Please design the rear face of the cleaner's +y side cowl. Styling wants a clear hollow in it, with soft sides. Measure from the machine's centre and the floor, x aft.

The cowl's outer surface is supplied and your piece carries it on. The finished face lies in a plane through (90, 100, 120) with normal (1, 0.16, −0.19); the cowl itself ends 3 mm inside that plane. Toward the rear panel the edge runs through y, z = (71, 64.5), (93, 90), (102, 120) and (111, 150); the lower edge runs through (114, 72) and (165, 77.5).

Inside the cowl an upright rib stands at x 58, 1.9 mm thick at y 120 and 0.2 thicker every 10 mm outward, from y 120 to the outer wall and z 98.5 to 140. You may have openings cut in it. Otherwise stay behind x 60.

It sees only hands and knocks, in chlorinated water and full sun. 100,000 a year.

The hollow faces aft, while the cowl's tool opens sideways, so this face is a moulding of its own that draws along x. ASA matches the cowl and stands the sun.

The face is 3 mm thick. The dish sinks 9 mm with curved sides, and its back is offset by the same 3 mm, so the wall stays even. It remains well behind the rib.

No screw should show, so two hooks on the back of the dish reach through windows in the rib, at y 125 and 147, z 104. From the back of the dish to their ledges they are about 13.6 and 10.3 mm long, and 1.75 thick at the root. Each must bend 0.6 mm to pass. For the shorter one that is 1.5 × 1.75 × 0.6 / 10.3², about 1.5% strain, which ASA takes for a few fittings. The barbs look opposite ways, so the face can't slide off sideways. Two slides in the tool form their ledges.

The model, in CadQuery:

```python
"""Scoop B."""

import math
import cadquery as cq

WALL = 3
CROWN_X, CROWN_Z, CROWN_R_ALONG, CROWN_R_ACROSS = -2, 155, 165, 790
HULL = ((54, -94, -86, -74, (-60, 170), 174, 136), (77, -98, -89, -76, (-59, 177), 180, 144.5), (98, -96.5, -88, -76, (-55, 184), 186, 155.5),
        (119, -86, -81, -73, (-49, 189), 190, 172), (143, -69, -64, -59, (-39, 192), 192, 183))
TAIL_ORIGIN, TAIL_NORMAL = (90, 100, 120), (1, 0.16, -0.19)
SCOOP_RIB_X, SCOOP_HOOKS = 58, ((125, 104, -1), (147, 104, 1))  # y, z and the way that the barb looks
Z = cq.Vector(0, 0, 1)


def tan(degrees):
    return math.tan(math.radians(degrees))


def polar(r, degrees):
    return r * math.cos(math.radians(degrees)), r * math.sin(math.radians(degrees))


def box(u0, u1, v0, v1):
    return [(u0, v0), (u1, v0), (u1, v1), (u0, v1)]


def inset(points, by):
    """The outline moved inward all round."""
    corners = [cq.Vector(*p) for p in points]
    trios = list(zip(corners[-1:] + corners, corners, corners[1:] + corners[:1]))
    way = math.copysign(1, sum(b.cross(c).z for _, b, c in trios))
    out = []
    for a, b, c in trios:
        n, m = Z.cross(b - a).normalized(), Z.cross(c - b).normalized()
        q = b + (n + m) * (way * by / (1 + n.dot(m)))
        out.append((q.x, q.y))
    return out


def prism(points, plane, height, draft):
    """An outline drawn from the plane to the height, narrowing by the draft."""
    sections = ((points, 0), (inset(points, abs(height) * tan(draft)), height))
    wires = [cq.Wire.makePolygon([plane.toWorldCoords((u, v, h)) for u, v in outline], close=True) for outline, h in sections]
    return cq.Workplane(obj=cq.Solid.makeLoft(wires, True))


# y, z of the corners and of the middle points of the arcs
SCOOP = [(83, 71), (117, 76), (156.5, 81), (171, 112), (138, 115.5), (104.5, 117.5), (97.5, 92)]
SCOOP_FLOOR = [(104, 86), (123, 87.5), (143, 90), (153, 105), (134, 107), (114, 108), (110.5, 97)]
SCOOP_SLOPE = ((0, -0.3, 55), (0.3, 4.2, 42), (0.65, 7.7, 22), (1, 9, 4))  # share of the way to the floor, depth, angle


def crown():
    """All that lies under the crowned top."""
    z = CROWN_Z - CROWN_R_ALONG
    u, v = polar(CROWN_R_ALONG, 40)
    axis_z = CROWN_Z - CROWN_R_ACROSS
    return (
        cq.Workplane("XZ")
        .moveTo(CROWN_X - u, z + v)
        .threePointArc((CROWN_X, CROWN_Z), (CROWN_X + u, z + v))
        .lineTo(CROWN_X + u, -60)
        .lineTo(CROWN_X - u, -60)
        .close()
        .revolve(44, (0, axis_z), (1, axis_z))
        .rotate((0, 0, axis_z), (1, 0, axis_z), -22)
    )


def hull():
    """All that lies within the front and end walls."""
    rings = []
    for z, x0, x90, x135, (xc, yc), y0, y100 in HULL:
        front = [(xc, -yc), (x135, -135), (x90, -90), (x0, 0), (x90, 90), (x135, 135), (xc, yc)]
        ring = (
            cq.Workplane("XY", origin=(0, 0, z))
            .spline(front)
            .threePointArc((0, y0), (100, y100))
            .lineTo(100, -y100)
            .threePointArc((0, -y0), (xc, -yc))
            .wire()
        )
        rings.append(ring.val())
    return cq.Workplane(obj=cq.Solid.makeLoft(rings))


def tail(depth):
    """A sketch plane parallel to the cowl's rear face."""
    normal = cq.Vector(*TAIL_NORMAL).normalized()
    return cq.Plane(cq.Vector(*TAIL_ORIGIN) - normal * depth, cq.Vector(-TAIL_NORMAL[1], TAIL_NORMAL[0], 0), normal)


def slanted_x(y, z, plane):
    n, o = plane.zDir, plane.origin
    return o.x - (n.y * (y - o.y) + n.z * (z - o.z)) / n.x


def scoop_dish(t):
    """The hollow in the cowl's rear face, which curves into its floor."""
    sections = []
    for share, depth, angle in SCOOP_SLOPE:
        outline = [tuple(a + (b - a) * share for a, b in zip(p, q)) for p, q in zip(SCOOP, SCOOP_FLOOR)]
        down, out = polar(t, angle)
        plane = tail(depth + down)
        p = [cq.Vector(slanted_x(y, z, plane), y, z) for y, z in inset(outline, -out)]
        sections.append(cq.Wire.assembleEdges([
            cq.Edge.makeThreePointArc(p[0], p[1], p[2]),
            cq.Edge.makeLine(p[2], p[3]),
            cq.Edge.makeThreePointArc(p[3], p[4], p[5]),
            cq.Edge.makeThreePointArc(p[5], p[6], p[0]),
        ]))
    return cq.Workplane(obj=cq.Solid.makeLoft(sections))


def scoop_ledge(y):
    """Where a hook of the scoop catches on the cowl's rib, with its draft."""
    return SCOOP_RIB_X - 1.65 + (190 - y) * tan(0.55)


def scoop_hook(y, z, way):
    x, root = scoop_ledge(y), slanted_x(y, z, tail(9 + WALL / 2))
    outline = [(root, 0), (x, 0), (x, 0.65), (x - 0.6, 0.65), (x - 3, -0.4), (x - 3, -1.45), (root, -1.75)]
    barb = prism([(u, y + way * v) for u, v in outline], cq.Plane.named("XY", (0, 0, z - 3.2)), 6.4, 0.55)
    return barb.intersect(prism(box(y - 4, y + 4, z - 3.1, z + 3.1), cq.Plane.named("YZ", (root, 0, 0)), x - 3 - root, 0.55))


def make_scoop_b():
    # The cowl's rear face is a moulding of its own, since the dish would lock the cowl's core
    cowl = (
        cq.Workplane("YZ", origin=(50, 0, 0))
        .moveTo(111, 150)
        .lineTo(102, 120)
        .threePointArc((93, 90), (71, 64.5))
        .threePointArc((114, 72), (165, 77.5))
        .lineTo(215, 80)
        .lineTo(215, 150)
        .close()
        .extrude(60)
    )
    rear = cq.Workplane(tail(WALL)).rect(400, 400).extrude(WALL)
    scoop = hull().intersect(crown()).intersect(cowl).intersect(rear)
    scoop = scoop.union(scoop_dish(WALL))
    for hook in SCOOP_HOOKS:
        scoop = scoop.union(scoop_hook(*hook))
    return scoop.cut(scoop_dish(0))


result = make_scoop_b()
```
